- Supports one end of a belt idler's fixed axle in a carriage.
- Datum: the idler's middle, on the axle's axis.
- Axle: diameter 8, ending 27 from the datum.
- The idler's bearing ends at 13.5. Its inner ring has an outside diameter of 11.5; everything outside that turns.
- Bed: a milled slot 16 wide and 16 deep, from 15.5 to 29.2, closed above by a flat plate. Its end corners have a radius of 3.5 in plan.
- Load: the belt pulls the idler up and along with 840 N each way, shared by two sleeves.
- The idler may have a few tenths of a millimetre of end play.
- 2,400 pieces each year.

A round sleeve lets an 8 mm axle sit in a square slot without bored seats in the carriage. It is turned and reamed from 6061-T6 bar.

The load on each is 840 x √2 / 2 = 594 N. Over the 13.5 mm of axle inside, that is 594 / (8 x 13.5) = 5.5 MPa, low enough for aluminium.

The body is 15.9 mm in diameter, 0.1 mm under the slot, so the closing plate holds it with little play. A nose 11 mm in diameter and 2 mm long reaches from the bed to the bearing and touches only the inner ring.

The sleeve is 15.5 mm long and ends 0.2 mm short of the slot's end. Its 3.5 mm chamfer there clears the 3.5 mm corners left by the cutter, wherever the sleeve lies in its slot, and leaves an end face 0.45 mm wide round the bore. A 2.5 mm chamfer is too small: where it begins, 26.5 mm from the idler's middle, the slot is only 2 x (4.5 + √(3.5² - 0.8²)) = 15.81 mm wide, so the 15.9 mm body jams by 0.09 mm.

CAD program (build123d, mm):

```python
"""Axle sleeve. Its nose ends on z = 0, 13.5 from the idler's middle; +z points away from the idler."""

from build123d import *

EDGE_BREAK = 0.3
SMALL_BEARING = (8, 11.5, 19, 6)  # 698: bore, inner ring, outside, width
NOSE_D = 11  # shoulders that touch an inner ring only
BELT_Z = -4
SEAM_Z = 19
IDLER_D = 30
IDLER_Z = BELT_Z + IDLER_D / 2 - SEAM_Z
AXLE_SLOT = -2 * IDLER_Z
SLEEVE_D, SLEEVE_L, SLEEVE_NOSE_L, SLEEVE_CHAMFER = AXLE_SLOT - 0.1, 15.5, 2, 3.5  # the chamfer clears the slot's 3.5 corners
UP = (Align.CENTER, Align.CENTER, Align.MIN)
DOWN = (Align.CENTER, Align.CENTER, Align.MAX)


def rims(part, radius):
    return part.edges().filter_by(GeomType.CIRCLE).filter_by(lambda e: abs(e.radius - radius) < 1e-4)


with BuildPart() as sleeve:
    Cylinder(NOSE_D / 2, SLEEVE_NOSE_L, align=UP)
    with Locations((0, 0, SLEEVE_L)):
        Cylinder(SLEEVE_D / 2, SLEEVE_L - SLEEVE_NOSE_L, align=DOWN)
    chamfer(rims(sleeve, SLEEVE_D / 2).sort_by(Axis.Z)[-1], SLEEVE_CHAMFER)
    Hole(SMALL_BEARING[0] / 2)
    chamfer(rims(sleeve, SMALL_BEARING[0] / 2).sort_by(Axis.Z)[0], EDGE_BREAK)

result = sleeve.part
```
